The rear end of a 60 mm servo motor needs a cover that centres the shaft's rear bearing and carries the encoder. Positions are in mm behind the housing's rear face.

- Housing: bore 56, sealed with a 1.5 mm O-ring. Outline 60 square, corners cut back to 20.3 from both centrelines.
- M3 screws at (±17, ±26.7) and (±26.7, ±17): four hold this cover, four come through from the cap.
- Bearing 26 outside, from -8 to 0, free to slide; a wave washer behind it fills 1.5 and pushes with 85 N. Radial load up to 60 N.
- The shaft's 8 mm tail passes through.
- Encoder plate: two M2.5 screws at 21 either side of the axis, seats at 9.5. It must touch nothing else. Two M2 screw heads, 4 across, stand 1.6 in front of it, 13 above and below the axis, and need room too.
- Cap: bore 52, joint face at 4, with its own O-ring.
- The potted winding ends at -8.9.
- About 100 °C, IP65. Make 20,000 a year.

Hub, two spigots and encoder seats in one piece make this a die casting at 20,000 a year. A380 is cast with 0.5 mm of stock where it fits or seals, then turned from both sides.

A 4 mm plate is clamped between housing and cap. The front spigot is 4.5 mm high and fits the 56 mm bore with 0.06 mm of play, which keeps the bearing central. The rear spigot does the same for the cap. Each has a groove 1.2 mm deep, which squeezes a 1.5 mm O-ring by 20 percent.

The bearing's seat is 10 mm deep and ends in a 2.5 mm floor that backs the wave washer. A 14 mm hole lets the tail through. The hub stops 0.4 mm short of the winding's resin.

The encoder plate stands on two bosses, 1 mm above the land round them, so its arms can move freely. The M2 heads reach 0.6 mm deeper than the land and 15 mm from the axis, so a recess 34 mm across and 4.5 mm deep clears them. The M2.5 threads go right through, since both sides lie inside the seals.

CAD program (FreeCAD, mm):

```python
"""Small rear cover.

z runs rearward from the motor's front mounting face, and y is up. The housing's rear face is at z = 97.
"""

import FreeCAD as App
import Part
from FreeCAD import Vector
from math import cos, radians, sin, tan

STOCK = 0.5  # left on castings for turning
DRAFT, CORE_DRAFT = 1.5, 3
LEAD_IN = 0.5
SPIGOT_PLAY = 0.06
CLEARANCE = {3: 3.4}
TETHER_SPAN = 42
TETHER_SCREW = 2.5
TETHER_EYES = (5.4, 4.6)
TETHER_ROOM = 1
TETHER_RECESS_D = 34

square, notch, notch_r, edge_r = 60, 20.3, 3.5, 1
tie, tie_d = (17, 26.7), 3
back, cover_back = 97, 101
# Casing inside
wall, spigot_h, groove = 3, 4.5, (2, 1.2)
stator_d, cap_spigot_d = 56, 52
rear_bearing = ("6000", 10, 26, 8, 15.1)
wave, cover_floor = (20, 0.4, 1.5, 2.15), 2.5

half = square / 2
floor_z = cover_back - cover_floor
wave_z = floor_z - wave[2]
rear_z = wave_z - rear_bearing[3]
land_z = cover_back + spigot_h
tether_z = land_z + TETHER_ROOM


def quarters(x, y):
    return [(x, y), (-y, x), (-x, -y), (y, -x)]


def swung(point, angle):
    c, s = cos(radians(angle)), sin(radians(angle))
    return (point[0] * c - point[1] * s, point[0] * s + point[1] * c, *point[2:])


def lean(height, angle=CORE_DRAFT):
    return height * tan(radians(angle))


def outline(points):
    """A closed outline; a third number rounds that corner."""
    corners = []
    for i, p in enumerate(points):
        spot = Vector(p[0], p[1], 0)
        if len(p) == 2:
            corners.append((spot, None, spot))
            continue
        before, after = points[i - 1], points[(i + 1) % len(points)]
        u = (Vector(before[0], before[1], 0) - spot).normalize()
        v = (Vector(after[0], after[1], 0) - spot).normalize()
        angle, radius = u.getAngle(v) / 2, p[2]
        reach = radius / tan(angle)
        middle = spot + (u + v).normalize() * (radius / sin(angle) - radius)
        corners.append((spot + u * reach, middle, spot + v * reach))
    edges = []
    for i, (start, middle, end) in enumerate(corners):
        if middle is not None:
            edges.append(Part.Arc(start, middle, end).toShape())
        edges.append(Part.LineSegment(end, corners[(i + 1) % len(corners)][0]).toShape())
    return Part.Wire(edges)


def half_section(points):
    """An outline of (radius, z), to be revolved about z."""
    wire = outline(points)
    wire.rotate(Vector(0, 0, 0), Vector(1, 0, 0), 90)
    return Part.Face(wire)


def body_corners(inset=0.0):
    """The square of the body, with its corners relieved for the heads of ISO 4762 mounting screws, M5."""
    h, n = half - inset, notch - inset
    corner = [(h, n, edge_r), (n, n, notch_r + inset), (n, h, edge_r)]
    return [swung(p, 90 * k) for k in range(4) for p in corner]


def body_section(z):
    wire = outline(body_corners(lean(z - back + STOCK, DRAFT)))
    wire.translate(Vector(0, 0, z))
    return wire


def spigot_contour(d, root, way):
    """A centring spigot from its tip to its root, with its O-ring groove."""
    r, tip = (d - SPIGOT_PLAY) / 2, root + way * spigot_h
    floor, middle = d / 2 - groove[1], root + way * (spigot_h - LEAD_IN) / 2
    z0, z1 = middle + way * groove[0] / 2, middle - way * groove[0] / 2
    return [(r - LEAD_IN, tip), (r, tip - way * LEAD_IN), (r, z0), (floor, z0), (floor, z1), (r, z1), (r, root)]


def cover_bore():
    """The rear bearing slides in this seat against the wave washer."""
    r, hole, mouth = rear_bearing[2] / 2, rear_bearing[1] / 2 + 2, rear_z - LEAD_IN
    return [(r + LEAD_IN, mouth), (r, rear_z), (r, floor_z), (hole, floor_z), (hole, cover_back)]


def plate_screws():
    return [(TETHER_SPAN / 2, 0), (-TETHER_SPAN / 2, 0)]


def housing_rear_holes():
    """The small motor's cap screws pass through the rear cover into the housing."""
    return quarters(*tie) + quarters(-tie[0], tie[1])


tip, mouth = back - spigot_h, rear_z - LEAD_IN
skirt, hub = stator_d / 2 - wall, rear_bearing[2] / 2 + wall
inner, outer = spigot_contour(stator_d, back, -1), spigot_contour(cap_spigot_d, cover_back, 1)

flange = Part.makeLoft([body_section(back), body_section(cover_back)], True, True)
flange = flange.cut(Part.makeCylinder(stator_d / 2 - 1, cover_back - back + 2, Vector(0, 0, back - 1)))

turned = half_section([
    *cover_bore(),
    (TETHER_RECESS_D / 2 - lean(spigot_h), cover_back, 0.8), (TETHER_RECESS_D / 2, land_z),
    *outer, (inner[-1][0], cover_back), *reversed(inner),
    (skirt, tip), (skirt - lean(floor_z - tip), floor_z, 0.8),
    (hub + lean(floor_z - mouth, 2.5), floor_z, 0.8), (hub, mouth),
]).revolve(Vector(0, 0, 0), Vector(0, 0, 1), 360)

# the spring plate stands on these two bosses only
bosses = [
    Part.makeCone(TETHER_EYES[0] / 2 + lean(TETHER_ROOM + STOCK), TETHER_EYES[0] / 2 + lean(STOCK),
                  TETHER_ROOM, Vector(x, y, land_z))
    for x, y in plate_screws()
]
part = turned.multiFuse([flange, *bosses]).removeSplitter()

depth = tether_z - mouth + 2
holes = [Part.makeCylinder(CLEARANCE[tie_d] / 2, depth, Vector(x, y, mouth - 1)) for x, y in housing_rear_holes()]
holes += [Part.makeCylinder(TETHER_SCREW / 2, depth, Vector(x, y, mouth - 1)) for x, y in plate_screws()]

result = part.cut(holes)
Part.show(result)
```
